The track drive on each flank of a pool robot needs an outer plate that carries shaft ends and shuts the gears in. Service staff should see a trapped stone without taking it off.

Positions are (along, height above floor); depth is outward from the plane of the stud ends.
- Studs, 9.2 mm across and cored for 4.2 mm screws, at (±57, 102), standing 1.5 mm past the plane, and at (0, 62), level with it.
- A ball bearing, 21 mm outside and 5 mm wide, sits at (0, 112) with its inner face on the plane. It carries about 130 N when the drive stalls. Its 12 mm shaft ends level with its outer face and can float 0.3 mm further out.
- A fixed 6 mm axle ends 7 mm past the plane at (0, 23).
- Turning hubs end 0.5 mm inside the plane.
- The robot's outer skin lies 18 mm past the plane up to a height of about 118, and leans in to about 10 mm at 131.
- Sand must be able to wash out of the bearing. 60,000 a year.

Seeing the gears asks for a clear plastic, and carrying a bearing asks for a tough one: polycarbonate, injection moulded and parted at the inner face.

The plate is 2.5 mm thick with a rim 6.5 mm high, which stiffens it on the side away from the gears. Two recesses take the protruding studs with 0.1 mm of play, so the studs and not the screws locate the bearing. One recess is 1 mm longer, so that a small error in stud spacing does not strain the plate. Three screws hold it.

The bearing is pressed into a tapered seat. The interference grows from 0.02 mm at the mouth to 0.11 mm at the shoulder, about 0.5 % strain or 13 MPa, which is kept low because polycarbonate can crack under lasting stress. The boss is closed over the bearing but for a 6 mm flushing hole. The shaft's end lies under that hole, so sand must pass between it and the boss's floor. The 17 mm recess over the bearing is therefore 1.4 mm deep, which leaves 1.1 mm when the shaft floats out; a recess of 0.4 mm would leave 0.1 mm, and sand could hardly reach the hole. The boss stands 8.5 mm past the plane, inside the skin, and its floor is 2.1 mm thick. A blind socket holds the axle's end.

The model, in CadQuery:

```python
"""Gear cover: x along, y height above the floor, z outward; the plane of the stud ends is at z = 186."""

import math
import cadquery as cq

THIN = 2.5  # plate, and seats over the studs
DRAFT = 1
FINE = 0.6  # draft of studs and bores
CLEAR = {2.9: 3.4, 3.5: 4.2, 4.2: 5, 4.8: 5.6}
TUB_Y = 148
STUD_D, SPIGOT = 10, 1.5  # the studs' diameter at their roots, and how far two of them enter the cover and locate it
PLATE_Y = 186  # the cover's inner face, on the plane of the stud ends
MODULE = 2.5
PULLEY_TEETH = 16
BIG_TEETH = 24
MODULE_2 = 2
SMALL_TEETH = 26
PINION_TEETH = 13
THIRD_Z = 23
COMPOUND_Z = THIRD_Z + MODULE_2 * (SMALL_TEETH + PINION_TEETH) / 2
PULLEY_Z = COMPOUND_Z + MODULE * (PULLEY_TEETH + BIG_TEETH) / 2
ROLLER_X = 57
ROLLER_Z = 102
BEARING_D = 21
BEARING_W = 5
SAND_GAP = 1.4  # over the bearing and the shaft's end, which can float 0.3 into it: sand's way to the flushing hole
THIRD_AXLE_D = 6
THIRD_AXLE_END = 193


def slope(degrees):
    return math.tan(math.radians(degrees))


def outline(corners, inset, z):
    """A closed outline through counterclockwise corners (x, y, radius), moved inward by inset."""
    points = [cq.Vector(x, y, z) for x, y, _ in corners]
    turns = []
    for k, (p, (_, _, r)) in enumerate(zip(points, corners)):
        a = (p - points[k - 1]).normalized()
        b = (points[(k + 1) % len(points)] - p).normalized()
        angle = math.atan2(a.cross(b).z, a.dot(b))
        p = p + cq.Vector(-a.y - b.y, a.x + b.x, 0) * (inset / (1 + a.dot(b)))
        reach = (r - math.copysign(1, angle) * inset) * math.tan(abs(angle) / 2)
        turns.append((p - a * reach, a, p + b * reach))
    edges = []
    for (start, way, end), following in zip(turns, turns[1:] + turns[:1]):
        edges.append(cq.Edge.makeTangentArc(start, way, end))
        edges.append(cq.Edge.makeLine(end, following[0]))
    return cq.Wire.assembleEdges(edges)


def prism(corners, z0, z1, draft, inset=0):
    """A solid from z0, where it has its size, to z1, narrowing by the draft."""
    ends = [outline(corners, inset, z0), outline(corners, inset + (z1 - z0) * slope(draft), z1)]
    return cq.Workplane(obj=cq.Solid.makeLoft(ends, True))


def peg(d, z0, z1, draft, at):
    """A round boss or hole of diameter d at z0, narrowing toward z1 by the draft."""
    height = z1 - z0
    cone = cq.Solid.makeCone(d / 2, d / 2 - height * slope(draft), height, cq.Vector(*at, z0), cq.Vector(0, 0, 1))
    return cq.Workplane(obj=cone)


def stadium(w, h, x, y):
    r = min(w, h) / 2 - 0.05
    return [(x + i * w / 2, y + j * h / 2, r) for i, j in ((-1, -1), (1, -1), (1, 1), (-1, 1))]


def rimmed_plate(corners, height):
    """A plate on the studs with a rim standing outward."""
    return prism(corners, PLATE_Y, PLATE_Y + height, DRAFT).cut(
        prism(corners, PLATE_Y + THIN, PLATE_Y + height + 1, -DRAFT, 2.3)
    )


def axle_socket(d, end, at):
    """A blind seat for an axle's end: its boss and its bore."""
    return peg(d + 5.4, PLATE_Y + 1, end + 2.6, DRAFT, at), peg(d + 0.4, PLATE_Y - 1, end + 0.3, FINE, at)


def stud_seat(at, slot=0):
    """Takes a stud's end, under a raised seat for its screw: the boss, and the recess with its lead-in."""
    d = STUD_D - 2 * (PLATE_Y + 1 - TUB_Y) * slope(FINE) + 0.1
    sections = [
        outline(stadium(d + slot, d, *at), inset, PLATE_Y + z)
        for inset, z in ((-1.4, -1), (0, 0.4), (0.02, SPIGOT))
    ]
    recess = cq.Workplane(obj=cq.Solid.makeLoft(sections, True))
    return peg(d + slot + 4.4, PLATE_Y + 1, PLATE_Y + SPIGOT + THIN, DRAFT, at), recess


GEAR_COVER_SCREWS = [(-ROLLER_X, ROLLER_Z), (ROLLER_X, ROLLER_Z), (0, COMPOUND_Z)]

half = [(13, 13, 9), (20, 72, 20), (78, 84, 14), (72, 118, 14), (28, 116, 10), (15, 131, 16)]
boss, bore = axle_socket(THIRD_AXLE_D, THIRD_AXLE_END, (0, THIRD_Z))
left_seat, left_recess = stud_seat((-ROLLER_X, ROLLER_Z))
right_seat, right_recess = stud_seat((ROLLER_X, ROLLER_Z), 1)
bearing_boss = peg(BEARING_D + 5.4, PLATE_Y + 1, PLATE_Y + BEARING_W + SAND_GAP + 2.1, DRAFT, (0, PULLEY_Z))

r = (BEARING_D - 0.02) / 2  # the bearing is pressed in, down to its shoulder
bearing_seat = (
    cq.Workplane("XZ", origin=(0, PULLEY_Z, 0))
    .polyline([
        (0, PLATE_Y - 1),
        (r + 1.5, PLATE_Y - 1),
        (r, PLATE_Y + 0.5),
        (r - (BEARING_W - 0.5) * slope(FINE), PLATE_Y + BEARING_W),
        (0, PLATE_Y + BEARING_W),
    ])
    .close()
    .revolve(360, (0, 0, 0), (0, 1, 0))
)

# closed over the bearing, but for a flushing hole
pulley_plane = cq.Workplane("XY", origin=(0, PULLEY_Z, PLATE_Y))
sand_space = pulley_plane.circle((BEARING_D - 4) / 2).extrude(BEARING_W + SAND_GAP)
flushing_hole = cq.Workplane("XY", origin=(0, PULLEY_Z, PLATE_Y)).circle(3).extrude(10)

screw_holes = (
    cq.Workplane("XY", origin=(0, 0, PLATE_Y - 1))
    .pushPoints(GEAR_COVER_SCREWS)
    .circle(CLEAR[4.2] / 2)
    .extrude(6)
)

cover = (
    rimmed_plate(half + [(-x, z, k) for x, z, k in half[::-1]], 6.5)
    .union(boss)
    .union(left_seat)
    .union(right_seat)
    .union(bearing_boss)
    .cut(bearing_seat)
    .cut(sand_space)
    .cut(flushing_hole)
    .cut(bore)
    .cut(left_recess)
    .cut(right_recess)
    .cut(screw_holes)
)

result = cover
```
